A stationary air ring sits on ball bearings round a carrier that turns at up to 150 rpm in grinding dust. Its front needs closing.

Depths from the ring's front face:
- The ring is bored 106.6 mm to a seat at 4.5, then 90 mm for a bearing, 70 x 90 x 10, whose front is at 11.
- The seat has four M3 threads on a 48.5 mm radius, for countersunk screws.
- The carrier's collar is 65 mm in diameter to depth 5, then steps up to 70.
- A circlip, 78 mm across, turns with the carrier from 8.5 to 11. Its lugs sweep a circle of up to 83.2 mm.

The cover must hold the bearing's outer ring in place against the air ring's weight, about 10 N when carried nose up, and keep dust out without rubbing. Upkeep must be possible from the front. 100 a year.

Dust is the hard part. A rubbing lip would wear, so I leave a 0.3 mm gap round the 65 mm collar and fill the space behind with grease. An M5 hole on a 38.5 mm radius opens into that space for refilling and is closed by a plug.

The cover is turned from aluminium tube and anodised. Its plate is 106 mm across and 4 thick, and lies 0.5 mm below the ring's face. A spigot, 89.9 mm outside and 6.5 long, reaches the bearing and holds only its outer ring. Bored to 85 mm, it clears the turning circlip's body by 3.5 mm and its lugs by (85 - 83.2) / 2 = 0.9 mm. Four countersunk holes take the M3 screws, so their heads lie flush. For 10 N, the 2.45 mm spigot wall is ample.

The part in FreeCAD (millimetres):

```python
"""Ring cover. The air ring's front face is at Z = 110, and Z grows with depth into the ring."""

from math import cos, radians, sin

import FreeCAD as App
import Part
from FreeCAD import Vector

COLLAR_D = 65
FRONT_BEARING_Z = 121
RING_Z = 110
COVER_D = 106
COVER_SEAT = 114.5
FRONT_POCKET = 90
COVER_SCREW_R = 48.5
COVER_HOLE_D, COVER_HOLE_CSINK = 3.4, 6.8
PLUG_R, PLUG_TAP = 38.5, 5  # for the grease that keeps grit out of the cover's gap


def polar(r, angle):
    return r * cos(radians(angle)), r * sin(radians(angle))


def on_circle(r, count, z, start=0):
    return [Vector(*polar(r, start + 360 * k / count), z) for k in range(count)]


def rod(d, z0, z1, at=Vector(0, 0, 0)):
    return Part.makeCylinder(d / 2, z1 - z0, Vector(at.x, at.y, z0))


COVER_HOLE_AT = on_circle(COVER_SCREW_R, 4, RING_Z + 0.5, 45)
PLUG_AT = on_circle(PLUG_R, 1, RING_Z + 0.5, 120)

part = rod(COVER_D, RING_Z + 0.5, COVER_SEAT)
part = part.fuse(rod(FRONT_POCKET - 0.1, COVER_SEAT, FRONT_BEARING_Z)).removeSplitter()
part = part.cut(rod(FRONT_POCKET - 5, COVER_SEAT, FRONT_BEARING_Z))
part = part.cut(rod(COLLAR_D + 0.6, RING_Z + 0.5, COVER_SEAT))

for place in COVER_HOLE_AT:
    part = part.cut(rod(COVER_HOLE_D, place.z, COVER_SEAT, place))
    csink_depth = (COVER_HOLE_CSINK - COVER_HOLE_D) / 2
    part = part.cut(Part.makeCone(COVER_HOLE_CSINK / 2, COVER_HOLE_D / 2, csink_depth, place))

for place in PLUG_AT:
    part = part.cut(rod(PLUG_TAP, place.z, COVER_SEAT, place))

result = part
Part.show(result)
```
